- Two-bladed propeller for a camera drone, turning counterclockwise seen from above.
- Thrust: 22 N at about 6,200 rpm. Peak torque: 0.7 N m.
- Pitch: 127 mm, to suit the motor.
- It sits on a flat 24 mm seat with a 6 mm stud. Three 2.5 mm drive pins on a 16 mm circle, one of them in line with a blade, stand 11 mm above the seat. They must reach 1 mm into a washer on top.
- The next propeller, of equal size, turns 421 mm away. Keep at least 35 mm between tips.
- Crews break propellers often, so spares must be cheap. There is no money for moulds, and the shop cannot work carbon fibre.
- 400 a year, plus spares.

Without moulds or carbon fibre, a wooden propeller carved on the router is the cheap answer. Beech is hard enough for the pins: 0.7 N m puts 29 N on each, or 1.2 MPa over 10 mm of wood.

The pins fix the hub at 10 mm thick, and I keep the whole propeller within that height, so it comes from a thin plank. True pitch at 62 mm radius would make the 31 mm wide blade rise 10.1 mm, more than the plank. I therefore limit the angle to 13.5° inside about 84 mm radius and follow the 127 mm pitch outside it, where most of the thrust arises.

A diameter of 381 mm leaves 40 mm between tips. The blade is widest, 32 mm, at 85 mm radius, with a flat face and a crowned back. Bending at 62 mm radius is roughly 11 N × 65 mm / 30 mm³ = 24 MPa. Varnish keeps out damp, and each propeller is balanced.

The part in build123d (millimetres):

```python
"""Propeller CCW."""

import math
from build123d import *

ADAPTER_PCD = 16
DRIVE_PIN_ANGLES = (0, 120, 240)
PROP_D, PROP_PITCH, PROP_HUB_T, PROP_BORE, PROP_PIN_HOLE = 381, 127, 10, 6.1, 2.7
BLADE_STEEPEST, BLADE_SINK = 13.5, 0.5
BLADE = (  # radius, width, height of the edges, crown of the back, share of the blade angle
    (0, 28, 12, 0, 0), (10, 27, 11.4, 0, 0), (20, 23, 8, 0.5, 0.2), (32, 23, 3.8, 1.8, 0.7), (46, 27, 1.5, 2.5, 0.95),
    (62, 31, 1, 2.4, 1), (85, 32, 1, 2.1, 1), (110, 30, 1, 1.8, 1), (135, 26, 1, 1.5, 1), (158, 21, 1, 1.2, 1),
    (175, 16, 1, 0.9, 1), (185, 11, 1, 0.7, 1), (PROP_D / 2, 6, 1.1, 0.4, 1))
UP = (Align.CENTER, Align.CENTER, Align.MIN)


def polar(r, angle):
    return r * math.cos(math.radians(angle)), r * math.sin(math.radians(angle))


DRIVE_PINS = [polar(ADAPTER_PCD / 2, a) for a in DRIVE_PIN_ANGLES]


def blade_section(radius, width, edge, crown, share, side):
    """The blade's section at a radius: a flat face below, a crowned back above. side is 1 for the blade along +x, -1 for the other."""
    slope = share * min(math.tan(math.radians(BLADE_STEEPEST)), PROP_PITCH / (2 * math.pi * max(radius, 1)))
    face, back = [], []
    for k in range(7):
        y = width * (k / 6 - 0.5)
        behind = 0.5 - side * y / width  # share of the chord behind the leading edge
        middle = PROP_HUB_T / 2 - share * BLADE_SINK + side * y * slope
        face.append((y, middle - edge / 2))
        back.append((y, middle + edge / 2 + crown * 3.9 * behind * (1 - behind) * (1.5 - behind)))
    with BuildSketch(Plane.YZ.offset(side * radius)) as section:
        with BuildLine():
            Polyline(back[0], face[0], face[-1], back[-1])
            Spline(*back[::-1])
        make_face()
    return section.sketch


def blades():
    """Both blades of the counterclockwise propeller, with the hub planed flat."""
    with BuildPart() as blank:
        loft([blade_section(*row, -1) for row in BLADE[:0:-1]] + [blade_section(*row, 1) for row in BLADE])
        Box(2 * PROP_D, PROP_D, PROP_HUB_T, align=UP, mode=Mode.INTERSECT)
    return blank.part


with BuildPart() as propeller:
    add(blades())
    Hole(PROP_BORE / 2)
    with Locations(*DRIVE_PINS):
        Hole(PROP_PIN_HOLE / 2)

result = propeller.part
```
